Where the insulated hose of our thermal shock tester enters the cold box, its outer sleeve needs something firm to be clamped on. That is this part's job.

The box wall is 1.2 mm steel with a 42 mm hole. Taking the wall's outer face as datum, the silicone sleeve starts there and runs outward; it has a 41 mm bore and a 1.5 mm wall. A 7 mm wide hose clip sits 2 mm from the wall. The hose's insulation, 38 mm across, passes through the middle into the box.

The part is fitted from inside the box, before the foam is poured. Inside, two spacers leave a free circle of 54 mm round the hose's axis. The hose weighs about 1.4 kg, so allow for 14 N on the sleeve; a separate anchor takes hard pulls on the refrigerant line. Room air must not creep in along the joint, because it would freeze. Make 120 a year.

The sleeve pulls outward, so the part bears on the inside of the wall. Its 48 mm flange overlaps the 42 mm hole by 3 mm all round, and the 14 N draws it against the steel instead of off it. The flange is bonded to the wall, and the foam later closes round it and seals the hose's end.

All its surfaces are round, so it is turned from 6061 aluminium, then anodised.

- **Bore:** 38.4 mm, which lets the 38 mm insulation through with 0.2 mm all round.
- **Seat:** 41 mm across, the same as the sleeve's bore. It gives 10.8 mm outside the wall, enough for the clip and its 2 mm gap.
- **Barb:** the last 4 mm rises to 41.8 mm behind the clip, to help hold the clamped sleeve. It tapers to 40.4 mm at the tip to lead the sleeve on, and still passes the 42 mm hole.
- **Wall:** (41 - 38.4) / 2 = 1.3 mm under the clip.

The part in CadQuery (millimetres):

```python
"""Hose spigot. z = 0 is the box wall's inner face, 1.2 mm inside the outer face; z runs outward, toward the hose."""

import cadquery as cq

LAGGING_D = 38
SLEEVE_BORE = 41
SPIGOT_BORE = LAGGING_D + 0.4
SPIGOT_L = 16
BARB_D = 41.8
BARB_L = 4
SPIGOT_FLANGE = (48, 3)


def turned(*profile):
    return (
        cq.Workplane("XZ")
        .polyline([(d / 2, z) for d, z in profile])
        .close()
        .revolve(360, (0, 0), (0, 1))
    )


def spigot(z):
    """The barbed end that the hose's sleeve is clipped on."""
    barb = z + SPIGOT_L - BARB_L
    return (SLEEVE_BORE, z), (SLEEVE_BORE, barb), (BARB_D, barb), (SLEEVE_BORE - 0.6, z + SPIGOT_L), (SPIGOT_BORE, z + SPIGOT_L)


d, t = SPIGOT_FLANGE

result = turned((SPIGOT_BORE, -t), (d, -t), (d, 0), *spigot(0))
```
